At the front of a vacuum oven's insulated chamber, the end of the mineral wool needs a cover that keeps out cooling air and closes the casing round it. All depths count from the wool's front face: the casing, 375.5 mm square outside, starts 2 mm back and has rivet holes 10 mm back, 125 mm each side of the chamber's axis on its top and both sides but none below, and a chamber support crosses under it 21.2 mm back. The cabinet has a recess 295.4 mm square outside, centred on the same axis, whose rear face comes to 0.8 mm ahead of the wool and covers it there; recess and casing must not touch, though the chamber is centred by hand, and 600 ovens are built a year.

A shallow pan that slips over the casing's end closes all four edges at once. At 375.5 mm inside, the same as the casing outside, it would have no room to slip, and folding scatters both by a few tenths. The pan is therefore 0.8 mm larger each way, 376.3 mm inside, which gives 0.4 mm a side; the rivets then draw the top and side walls in. It is laser-cut and folded from 0.76 mm 5052, left bright so that it radiates little heat.

The recess comes almost to the wool, and a closed sheet would fill the 0.8 mm between them. The middle is therefore cut out 300 mm square, which leaves (300 - 295.4)/2 = 2.3 mm round the recess for centring the chamber. The wool inside that opening is covered by the recess itself. What remains is a frame about 39 mm wide.

The walls reach 18 mm back from the wool's face, so they lap the casing by 16 mm and stop 3 mm short of the support underneath. Six 3.3 mm rivet holes match those in the casing's top and sides. The bottom wall only laps the floor. The corners are folded nearly shut, with a 0.2 mm gap, and need no welding.

The part in OpenSCAD (millimetres):

```openscad
// Jacket front.

$fn = 96;

SIDES = [-1, 1];
THIN = 0.76;
CORNER_GAP = 0.2;
CORNER_RELIEF = 0.8;
RIVET_HOLE = 3.3;
JACKET = 374;
JACKET_LAP = 18;
JACKET_OUT = JACKET + 2 * THIN;
SLIP = 0.4;  // room at each side of the casing, for the scatter of folding
RIVET_OUT = 125;
RIVET_IN = 10;
JACKET_MOUTH = 300;
eps = 0.01;

// A rectangle that stands on y = 0, with its lower corners rounded.
module trough(wide, deep, r) {
    hull() {
        for (s = SIDES)
            translate([s * (wide / 2 - r), r]) circle(r);
        translate([-wide / 2, r]) square([wide, deep - r]);
    }
}

// Section of a U that opens toward +y.
module channel(wide, deep, t) {
    difference() {
        trough(wide, deep, 2 * t);
        translate([0, t]) trough(wide - 2 * t, deep - t + eps, t);
    }
}

// A channel with a pair of walls, which run along z.
module fold(across, along, wall, depth, t) {
    bend = 2 * t;
    linear_extrude(along - 2 * (bend + CORNER_RELIEF), center = true)
        channel(across, depth / 2, t);
    for (s = SIDES)
        translate([s * (across - t) / 2, (depth + bend) / 2, 0])
            cube([t, depth - bend, wall], center = true);
}

// A sheet on z = 0 with four walls folded up and closed corners with reliefs.
module pan(length, width, depth, t, gap = CORNER_GAP) {
    short = 2 * (t + gap);
    rotate([90, 0, 0]) fold(length, width, width - short, depth, t);
    rotate([90, 0, 90]) fold(width, length, length, depth, t);
}

// The places of the rivets on the casing: two each in its right side, top and left side.
module rim_rivets(z) {
    for (turn = [180, 90, 0], s = SIDES)
        rotate([0, 0, turn])
            translate([JACKET_OUT / 2, s * RIVET_OUT, z])
                rotate([0, 90, 0]) children();
}

// Laps over the casing's end; its inner face lies on z = 0, the wool's front face.
// Its walls point along +z, to the oven's rear, and +y is the oven's top.
module jacket_pan(t) {
    difference() {
        translate([0, 0, -t])
            pan(JACKET_OUT + 2 * (SLIP + t), JACKET_OUT + 2 * (SLIP + t), JACKET_LAP + t, t);
        rim_rivets(RIVET_IN)
            cylinder(h = 4 * t, d = RIVET_HOLE, center = true);
    }
}

difference() {
    jacket_pan(THIN);
    // clears the cabinet's recess
    translate([0, 0, -THIN - eps])
        linear_extrude(THIN + 2 * eps)
            offset(r = 3) square(JACKET_MOUTH - 2 * 3, center = true);
}
```
